Design the hub between a driven axle and its polyurethane tread. 600 a year, two per transport robot.

The tread has a bore of 150 mm and is 50 mm wide. The wheel maker casts it onto the hub and needs a stop on the inner side.

Along the axis, from the face where the bearing carrier is mounted, outward:
- The tread runs from 7 to 57.
- A sheet wall lies from 0 to 2.
- The carrier is 114 mm in diameter up to 8. Its screw heads reach 16, within a diameter of 110. Past them it is 66 mm wide and ends at 34.
- The axle's flange, 66 mm in diameter, ends at 43. A 30 mm pilot stands 6 mm out of it, and eight M6 threads lie on a 50 mm circle.

On a level floor the wheel carries 2 kN, and it passes 116 N m. It is changed from outside, on a dry floor.

The carrier reaches deep into the wheel, so the hub has to be a cup: a web outside the axle's flange, and a rim that runs back over the carrier. It is turned from 6061-T6, which is light and stiff enough for 2 kN.

The rim is 7 mm thick with an inside diameter of 136 mm, which leaves 11 mm round the carrier's flange. Outside it measures 149.9 mm, with a little room for the bond. A lip of 154 mm, 2 mm wide, stops the tread on the inner side and stays 3 mm off the sheet wall.

The web is 10 mm thick, from 43 to 53. At 116 N m each of the eight screws has to hold 116 / 0.025 / 8 = 580 N, which clamping friction carries. The screws go in from outside, through 6.6 mm holes, so the wheel comes off alone. Pilot bore and web face are cut in one chucking, so that the hub sits square on the axle.

The part in FreeCAD (millimetres):

```python
"""Wheel hub."""

import math
import FreeCAD as App
import Part
from FreeCAD import Vector

LINK_T = 10
LEAD_IN = 0.5
WHEEL_X = 240
WHEEL_W = 50
TYRE_BORE = 150
DRIVE_ARM_X = 198
CARRIER_X = DRIVE_ARM_X + LINK_T
SEAL = (30, 42, 7)
AXLE_FLANGE = (35, 43)
HUB_WEB, HUB_RIM, HUB_PCD, HUB_SCREWS, BOND_GAP = 10, 7, 50, 8, 0.1
CLEAR = {3: 3.4, 4: 4.5, 5: 5.5, 6: 6.6, 8: 9}  # clearance holes, ISO 273


def polar(radius, degrees):
    return radius * math.cos(math.radians(degrees)), radius * math.sin(math.radians(degrees))


def ring_of(diameter, count, start=45):
    return [polar(diameter / 2, start + k * 360 / count) for k in range(count)]


def turned(profile):
    """A body of revolution about z from (diameter, z) corners."""
    points = [Vector(d / 2, 0, z) for d, z in profile]
    face = Part.Face(Part.makePolygon(points + points[:1]))
    return face.revolve(Vector(0, 0, 0), Vector(0, 0, 1), 360)


HUB_Z = WHEEL_X - WHEEL_W / 2 - CARRIER_X

z0, z1, web, rim, bore = HUB_Z, HUB_Z + WHEEL_W, AXLE_FLANGE[1], TYRE_BORE - 2 * HUB_RIM, SEAL[0]
hub = turned([
    (rim, z0 - 2), (TYRE_BORE + 4, z0 - 2), (TYRE_BORE + 4, z0), (TYRE_BORE - BOND_GAP, z0), (TYRE_BORE - BOND_GAP, z1 - 1), (TYRE_BORE - 2, z1), (rim, z1),
    (rim, web + HUB_WEB), (bore, web + HUB_WEB), (bore, web + LEAD_IN), (bore + 2 * LEAD_IN, web), (rim, web)])
for x, y in ring_of(HUB_PCD, HUB_SCREWS, 0):
    hub = hub.cut(Part.makeCylinder(CLEAR[6] / 2, HUB_WEB + 2, Vector(x, y, web - 1)))

result = hub
Part.show(result)
```
